Design the axle on which a robot's elbow turns. It is fixed to the lower arm; the elbow's housing and its drive turn round it. One per robot, 1,500 a year.

Positions run from the arm's bolting face, z = 0:

- a lip seal for a 60 mm shaft at z 4 to 12, with oil inside and paint mist outside;
- a taper bearing, 60 x 85 x 17 mm, with its inner ring at z 13 to 30, then a 1 mm shim;
- an output gear wheel that seats on a 1.5 mm shim at z 42, with a 56 mm bore up to z 60 and a 94 mm recess facing the arm;
- a taper bearing, 30 x 55 x 17 mm, with its inner ring at z 74 to 91.

Torque between wheel and arm reaches 300 N m. Up to 40 kg hangs at z 112 and can see 3 g.

Bending is slight. Under the hanging load the tail bearing carries about 1.75 kN, which puts 39 N m on the 36 mm neck: under 10 MPa. Bearings and joints set the sizes instead.

The axle is turned from quenched and tempered 42CrMo4, and its seats are ground in one holding so that they run true to each other. The seal's track is hardened as well. It measures 59.9 mm, so the front bearing ring passes over it unscratched to its 60.03 mm seat.

A flange, 92 mm across and 10 mm thick, fits inside the wheel's recess and saves length. Nine M6 threads and one pin hole on a 74 mm circle take the wheel, which is centred on a 55.97 mm pilot.

At the arm, six M8 screws of class 12.9 on a 42 mm circle grip 6 x 28 kN x 0.12 x 0.021 m = 420 N m, above the 300 needed. Two 6 mm pin holes set the position. A 20 mm bore runs 60 mm in from that face.

CAD program (FreeCAD, mm):

```python
"""Elbow axle."""

import math
import FreeCAD as App
import Part
from FreeCAD import Vector


def polar(radius, angle):
    return (radius * math.cos(math.radians(angle)), radius * math.sin(math.radians(angle)))


def circle_of(count, diameter):
    return [polar(diameter / 2, 360 * k / count) for k in range(count)]


COARSE = {6: 1, 8: 1.25}
DRILL_POINT = 140


def spun(profile):
    """A profile of (radius, z) revolved about z."""
    points = [Vector(r, 0, z) for r, z in profile]
    face = Part.Face(Part.makePolygon(points + points[:1]))
    return face.revolve(Vector(0, 0, 0), Vector(0, 0, 1), 360)


def holes(points, d, top, depth, pilot_d, pilot_depth):
    """Holes that go up from top, each with the pointed end of its pilot hole."""
    r, pilot_r = d / 2, pilot_d / 2
    point = pilot_r / math.tan(math.radians(DRILL_POINT / 2))
    hole = spun([(0, 0), (r, 0), (r, depth), (pilot_r, depth), (pilot_r, pilot_depth), (0, pilot_depth + point)])
    return [hole.translated(Vector(x, y, top)) for x, y in points]


def tapped(points, d, top, depth):
    pitch = COARSE[d]
    return holes(points, d, top, depth, d - pitch, depth + 2 * pitch)


def reamed(points, d, top, depth):
    return holes(points, d, top, depth, d - 0.2, depth + 1)


CHAMFER = 1
BORE_CHAMFER = 0.5


def stepped(start, steps, edge, side):
    """The corners (radius, z) of a row of steps, each outer corner chamfered. side: 1 for the outside, -1 for a bore."""
    points, z = [], start
    for k, (d, end) in enumerate(steps):
        chamfers = []
        for j in (k - 1, k + 1):
            if 0 <= j < len(steps):
                c = min(edge, (end - z) / 2, math.floor(5 * side * round(d - steps[j][0], 2)) / 20)
            else:
                c = min(edge, 0.5 + d / 100)
            chamfers.append(c if c > 0.25 and d else 0)
        before, after = chamfers
        points += [(d / 2 - side * before, z), (d / 2, z + before), (d / 2, end - after), (d / 2 - side * after, end)]
        z = end
    return list(dict.fromkeys(points))


SLIP = 0.03
SHIM = 1


def over(d):
    """A journal that a bearing's ring is pressed on."""
    return round(d + 0.01 + (d / 3000 if d >= 30 else 0), 2)


cone = 30
tail = 74
flange_to = 42
wheel_to = 60
DOWEL_SUNK = 8
TRACK_RELIEF = 0.1  # an axle's seal track is thinner than the bearing that passes over it

outside = [(60 - TRACK_RELIEF, 12), (over(60), cone + SHIM), (66, 32), (92, flange_to),
           (56 - SLIP, wheel_to), (36, tail), (over(30), 90)]
inside = [(20, 60), (0, 90)]


def screw_places(places, circle, dowels):
    return [p for k, p in enumerate(circle_of(places, circle)) if k % (places // dowels)]


axle = spun(stepped(0, outside, CHAMFER, 1) + stepped(0, inside, BORE_CHAMFER, -1)[::-1])

flange_from = outside[2][1]
flange = flange_to - flange_from
cuts = tapped(screw_places(8, 42, 2), 8, 0, 21)
cuts += reamed(circle_of(2, 42), 6, 0, DOWEL_SUNK)
cuts += tapped(screw_places(10, 74, 1), 6, flange_from, flange + 3)
cuts += reamed(circle_of(1, 74), 6, flange_from, flange + 1)

result = axle.cut(cuts)
Part.show(result)
```
